After a blind rivet is set, its broken mandrel is sucked up through the middle of the gun. It needs a smooth way from the jaws to the suction nozzle.

Heights from the rear face of the jaw pusher, with the gun at rest:
- Pusher: a Ø5.1 socket, 8 deep, over a 3.3 bore. It moves up by 18 at each pull and takes the guide along.
- Spring round the guide: inside Ø5.8, from 0 to 42.
- Hollow piston: bore 6, from 42 to 140.
- Fixed cap: bore 5.2, from 164 to 188. The guide must never leave it, nor touch the nozzle above, whose bore is 5.5.
- Mandrel: Ø2.7 steel with a rough broken end. It must meet no step that faces it, and the air should lift it rather than pass it by.
- 60 pieces a year.

Socket and cap limit the outside to Ø5, which also leaves 0.4 to the spring and 0.5 to the piston all round. The bore should be wide enough for a broken end, yet close round the mandrel. At Ø4 the mandrel fills 5.7 of 12.6 mm², and the wall is still 0.5. The way then widens at each joint, from 3.3 to 4, 5.2 and 5.5, so no edge faces the mandrel.

The guide starts at the bottom of the socket, at −8, and ends at 169, which makes it 177 long. At rest it stands about 5 inside the cap's bore. At full pull it reaches 187, 1 short of the nozzle.

Drawn stainless tube of 5 × 0.5 has this section already, with a smooth bore that does not rust. It is sawn to length, deburred inside and out, and glued into the pusher. A burr left inside the upper end would face the mandrel, and one outside would scrape in the cap, where the gap is only 0.1 all round.

The model, in CadQuery:

```python
"""Mandrel guide. Z points up, and the rear face of the jaw pusher lies at z = -173."""

import cadquery as cq

GUN_BOTTOM = -112
ROD_SHOULDER = GUN_BOTTOM - 6
ROD_END = ROD_SHOULDER - 13
JAW_PUSHER_TOP = ROD_END - 42
MANDREL_GUIDE = (5, 4)
MANDREL_GUIDE_ENDS = (JAW_PUSHER_TOP - 8, -4)

result = (
    cq.Workplane("XY")
    .workplane(offset=MANDREL_GUIDE_ENDS[0])
    .circle(MANDREL_GUIDE[0] / 2)
    .circle(MANDREL_GUIDE[1] / 2)
    .extrude(MANDREL_GUIDE_ENDS[1] - MANDREL_GUIDE_ENDS[0])
)
```
